- Carries a satellite antenna on top of a drone's mast, and protects its edge when the aircraft brushes a branch or is handled.
- The mast is an 8 mm rod that leans 4.5° outward. Its top centre is the datum.
- The antenna is a flat-bottomed disc, 60 mm across, 15 mm high, 45 g, and is glued on. It must lie level, with its centre 32 mm outboard of the datum.
- A 2 mm lead leaves the disc's rim and goes down to the mast.
- Weight is at the end of a long thin rod, so keep it low.
- Outdoors in sun and spray mist.
- 100 a year; the same piece fits left and right.

A level disc on a leaning rod needs an angled socket, which printing gives for nothing. ASA stands the sun. The flat upper face goes on the bed, so the antenna gets a smooth seat and the socket grows upward.

The socket is bored 8.2 mm at 4.5° for a bonded rod and is about 10 mm deep, with a 1.9 mm wall. The plate closes its top against rain.

The antenna sits on a 56 mm disc, 2.5 mm thick. Round it runs a guard ring, 82 mm outside and 3 mm wide, which stands 8 mm clear of the antenna and meets an upright branch first. Four 4 mm spokes join ring and disc; the gaps between them save weight and let the lead down. Two bars, 10 × 10 mm, stiffen the thin plate underneath, where the 32 mm offset bends it.

Alone, the ring does not guard the antenna from a level branch: its top is flush with the seat, and the antenna stands 15 mm above that, so such a branch would pass over the ring and strike the edge. So an ASA hoop stands on the ring, 82 mm outside, 2 mm wide and 15 mm high, level with the antenna's top. Printed apart and bonded on, it leaves the flat face free for the bed, and adds 8 g.

CAD program (build123d, mm):

```python
"""Puck mount. Carries a satellite puck beside the mast, inside a guard ring."""

import math
from build123d import *

BOND = 0.1  # play on each side of the bonded rod in its socket
MAST_D = 8
MAST_LEAN = 4.5
PUCK_D = 60
PUCK_H = 15
PUCK_SHIFT = 32
GUARD_D = 82
HOOP_W = 2
UP = (Align.CENTER, Align.CENTER, Align.MIN)


def sin(degrees):
    return math.sin(math.radians(degrees))


def cos(degrees):
    return math.cos(math.radians(degrees))


def facing(point, way):
    """A place whose z axis points that way."""
    return Location(Plane(point, z_dir=way))


def bore(point, way, d, depth):
    """A flat-bottomed hole from a point along a direction."""
    with Locations(facing(point, way)):
        Cylinder(d / 2, depth, align=UP, mode=Mode.SUBTRACT)


def boss(point, way, d, length):
    with Locations(facing(point, way)):
        Cylinder(d / 2, length, align=UP)


def slab(x, y, z, mode=Mode.ADD):
    """A box between two values of each coordinate."""
    with Locations((sum(x) / 2, sum(y) / 2, sum(z) / 2)):
        Box(abs(x[1] - x[0]), abs(y[1] - y[0]), abs(z[1] - z[0]), mode=mode)


MAST_WAY = (-sin(MAST_LEAN), 0, -cos(MAST_LEAN))  # down the mast, seen from its head
HEAD_T = 2.5


def mast_socket():
    boss((0, 0, 1), MAST_WAY, MAST_D + 4, 11)
    bore((0, 0, 0), MAST_WAY, MAST_D + 2 * BOND, 12)


with BuildPart() as mount:
    with BuildSketch():
        with Locations((PUCK_SHIFT, 0)):
            Circle(GUARD_D / 2)
            Circle(GUARD_D / 2 - 3, mode=Mode.SUBTRACT)
            Circle(PUCK_D / 2 - 2)
            with PolarLocations(0, 2, 45, 180):
                Rectangle(GUARD_D - 3, 4)
        with Locations((0, 0)):
            Rectangle(14, 14)
    extrude(amount=HEAD_T)
    with BuildSketch(Plane.XY.offset(HEAD_T)):  # the hoop, as high as the puck; printed apart and bonded on
        with Locations((PUCK_SHIFT, 0)):
            Circle(GUARD_D / 2)
            Circle(GUARD_D / 2 - HOOP_W, mode=Mode.SUBTRACT)
    extrude(amount=PUCK_H)
    for x in ((5, PUCK_SHIFT - 4), (PUCK_SHIFT + 1, PUCK_SHIFT + 24)):
        slab(x, (-5, 5), (-10, 0))
    mast_socket()

result = mount.part
```
